A 16 kg battery with a steel case, 200 wide and 330 long, slides into a robot from the rear over a thin steel tray. It needs two runners so that one person can push it in without scraping the tray.

From the battery's centre: the tray floor is flat over 321 of length and to 99 either side, with an opening in the middle that reaches 40 either side. M4 threads lie in the base plate below, at 66 to each side, and at 120 ahead, 10 behind and 120 behind the centre. The screws also hold the tray. The battery may rise at most 6 above the tray, because the clamping rods end there. Nothing may catch on it as it slides. Rooms are dry, up to 45 °C inside. Quantity: 240 a year.

Steel has to slide on something that needs no grease, and acetal does that well. The shape is a plain strip, so I cut it by laser from 5 mm sheet, then drill and countersink it.

Five millimetres stay under the limit of 6 and still bury an M4 countersunk head. The sinks are opened to 9.6, which lets the heads lie 0.3 below the surface, so the battery never touches a screw. About 2.4 mm of plastic remain under each cone.

At 26 wide and centred on the threads, the strip covers 53 to 79 from the middle and rests on the floor between the opening and the side. It is 320 long and carries the battery over almost its whole length; the pressure is only 157 N over 16,600 mm², about 0.01 MPa. The corners are rounded to 8 mm.

The model, in CadQuery:

```python
"""Battery runner, the same for both sides.

x = 0 is the line of its screws, 66 to the side of the battery's centre; y runs to the rear from that centre; z = 0 lies on the tray's floor.
"""

import cadquery as cq

CLEAR = {3: 3.4, 4: 4.5, 5: 5.5, 6: 6.6, 8: 9}


def slab(width, depth, t, corner=0):
    """A rectangular plate."""
    plate = cq.Workplane("XY").box(width, depth, t, centered=(True, True, False))
    if corner:
        plate = plate.edges("|Z").fillet(corner)
    return plate


COUNTERSINK = 9
RUNNER = (26, 320, 5)
RUNNER_HOLES = [(0, y) for y in (-120, 10, 120)]
RUNNER_SINK = 0.3

runner = (
    slab(*RUNNER, 8)
    .faces(">Z")
    .workplane(origin=(0, 0, RUNNER[2]))
    .pushPoints(RUNNER_HOLES)
    .cskHole(CLEAR[4], COUNTERSINK + 2 * RUNNER_SINK, 90)
)

result = runner
```
